The moving inner frame of a lift mast needs its right-hand upright, 1,890 mm long between its foot and a top beam. The carriage's two rollers, 107.7 mm in diameter, 32 mm wide and 290 mm apart, run inside it and press fore and aft with 20 kN each, while small side rollers run on its inner wall, 14 mm in from the outer side face. That face is the datum: the fixed mast passes 5 mm outside it, but for a small side roller that runs on it, and the carriage's plate 59 mm inside it; a 20 mm thick roller track is welded along its nose edge, and a roller stub with a 40 mm spigot into it 60 mm above the foot and 25 mm toward the truck's nose from the rollers' centreline. The yearly need is 150.

Rollers that push both ways and sideways want a channel, and mast channel is sold rolled. I saw it to length from S355 stock, 136 x 54 mm with 14 mm walls. A welded channel would warp along its running faces.

Inside the flanges it measures 108 mm, which gives the rollers 0.3 mm of play. Rolled stock varies by more than that, so the rollers are chosen from their oversizes to keep the 0.3 mm. The 54 mm depth leaves 5 mm to the carriage's plate, the same as on the outer side.

The roller pair bends the upright with 20 kN x 0.29 m = 5.8 kN·m. The section modulus is 105 cm³, so the stress is about 55 MPa. Bending of the flange under each roller comes on top and should be measured.

The only machining is the 40 mm hole for the stub, through the web near the foot. The running faces, inside the channel and on the outer side face, are masked when the welded frame is coated.

CAD program (build123d, mm):

```python
"""Inner upright right."""

from build123d import *

UP = (0, 0, 1)
RIGHT = (1, 0, 0)
REAR = (0, 1, 0)
CLEARANCE = 70
FLOOR_T = 20
FLOOR_Z = CLEARANCE + FLOOR_T
CHANNEL_W, CHANNEL_H, CHANNEL_T = 136, 54, 14
OUTER_Y = 918
INNER_Y = 943
INNER_Z = 1980
STUB_SPIGOT = (40, CHANNEL_T)
FOOT_ROLLER_Z = 150


def at(point, way=UP, x=None):
    """The place whose z points along way."""
    z = Vector(way).normalized()
    x = Vector(x or (RIGHT if abs(z.X) < 0.9 else REAR))
    return Location(Plane(point, x_dir=x - z * x.dot(z), z_dir=z))


HERE = Location()


def outline(points, mode=Mode.ADD):
    """Adds a polygon to the open sketch; a third number rounds that corner."""
    with BuildSketch(mode=Mode.PRIVATE) as shape:
        turning = sum(a[0] * b[1] - a[1] * b[0] for a, b in zip(points, [*points[1:], points[0]]))
        Polygon(*[p[:2] for p in points][::1 if turning > 0 else -1], align=None)
        for x, y, radius in (p for p in points if len(p) > 2):
            fillet(shape.vertices().sort_by_distance((x, y))[0], radius)
    add(shape.sketch, mode=mode)


def turned(profile, place=HERE, mode=Mode.ADD):
    """Revolves (diameter, z) points about the z axis of a place; a third number rounds that corner."""
    with BuildSketch(Plane.XZ, mode=Mode.PRIVATE) as section:
        outline([(p[0] / 2, *p[1:]) for p in profile])
    add(place * revolve(section.sketch, Axis.Z, mode=Mode.PRIVATE), mode=mode)


def cut(profile, places, own):
    """Cuts a round feature at places of the truck, in a piece that stands at own."""
    with BuildPart(mode=Mode.PRIVATE) as tool:
        turned(profile)
    with Locations(*[own.inverse() * p for p in places]):
        add(tool.part, mode=Mode.SUBTRACT)


def drilled(places, diameter, depth, own=HERE):
    cut([(0, 1), (diameter, 1), (diameter, -depth), (0, -depth)], places, own)


def channel(length):
    """A length of mast channel; its back lies on x = 0, its flanges point to -x."""
    with BuildSketch(mode=Mode.PRIVATE) as section:
        Rectangle(CHANNEL_H, CHANNEL_W, align=(Align.MAX, Align.CENTER))
        with Locations((-CHANNEL_T, 0)):
            Rectangle(CHANNEL_H, CHANNEL_W - 2 * CHANNEL_T, align=(Align.MAX, Align.CENTER), mode=Mode.SUBTRACT)
    extrude(section.sketch, length)


s = 1

with BuildPart() as upright:
    channel(INNER_Z - FLOOR_Z)
    drilled([at((0, s * (OUTER_Y - INNER_Y), FOOT_ROLLER_Z - FLOOR_Z), RIGHT)], STUB_SPIGOT[0], CHANNEL_T)

result = upright.part
```
